The rear panel of our dresser has three jobs: close the case, keep it square, and hold it down when a child hangs on an open drawer. For the last it must weigh at least 10 kg.

Heights are from the floor, widths from the centreline. The rear posts' inner edges are at ±748 mm. Each post has a rebate 10.5 mm wide and 12 mm deep, from 140 mm up to 1028 mm, where the dresser's top begins. Four pine rails cross behind the drawers, level with the rebates' floors. They have 2.5 mm pilot holes, 19 mm deep, at heights of 177, 439, 831 and 1019 mm, and at ±140, ±420 and ±700 mm across.

Nothing may stand out behind the posts, because the dresser goes against a wall. Humidity changes with the seasons. Make it for 1,000 dressers a year.

Weight is wanted here, as far to the rear as possible, so the panel fills the whole 12 mm depth of the rebates. In MDF, 1516 × 888 × 12 mm at 750 kg/m³ comes to 12.1 kg. A 6 mm sheet would weigh half that and miss the 10 kg.

MDF also stays flat and hardly moves, so it can be screwed fast all over and brace the case against racking. It laps 10 mm into each post's rebate, with 0.5 mm to spare at each side.

It is cut on the panel saw, then drilled on the router. The 24 holes are 4 mm wide in four rows, one on each rail. They are countersunk so that the heads of the 3.5 × 30 mm screws lie flush and the case can stand against the wall. Each screw reaches 18 mm into its rail.

The model, in OpenSCAD:

```openscad
// Back, lying on its front face: x runs across from the centreline, y up from its lower edge, 140 mm above the floor.

$fn = 96;

WIDTH = 1670;
HEIGHT = 1067;
TOP_T = 18;
OVERHANG = 25;
MOULD_H = 21;
POST_W = 62;
POST_TOP = HEIGHT - TOP_T - MOULD_H;
POST_X = WIDTH / 2 - OVERHANG - POST_W;  // inner faces of the posts
BASE_Z = 186;
CUPBOARD_Z = 448;
UPPER_Z = 840;
RAIL_T = 18;
SETBACK = 12;
BACK_T = SETBACK;  // thick, as the counterweight to a child on an open drawer (ASTM F2057)
BACK_Z = 140;
BACK_LAP = 10;
BACK_SCREW_X = [-700 : 280 : 700];
RAIL_ENDS = [BASE_Z, CUPBOARD_Z, UPPER_Z, POST_TOP];
SCREW_D = 3.5;
CLEARANCE = 4;
BACK_SCREWS = [for (z = RAIL_ENDS, x = BACK_SCREW_X) [x, z - RAIL_T / 2]];
eps = 0.01;

// Clearance hole with a 90 degree countersink, 2 * SCREW_D wide at the face
module screw_hole() {
    translate([0, 0, -eps])
        cylinder(d = CLEARANCE, h = BACK_T + 2 * eps);
    translate([0, 0, BACK_T - SCREW_D])
        cylinder(r1 = 0, r2 = SCREW_D + eps, h = SCREW_D + eps);
}

module back() {
    difference() {
        translate([-(POST_X + BACK_LAP), 0, 0])
            cube([2 * (POST_X + BACK_LAP), POST_TOP - BACK_Z, BACK_T]);
        for (p = BACK_SCREWS)
            translate([p[0], p[1] - BACK_Z, 0])
                screw_hole();
    }
}

back();
```
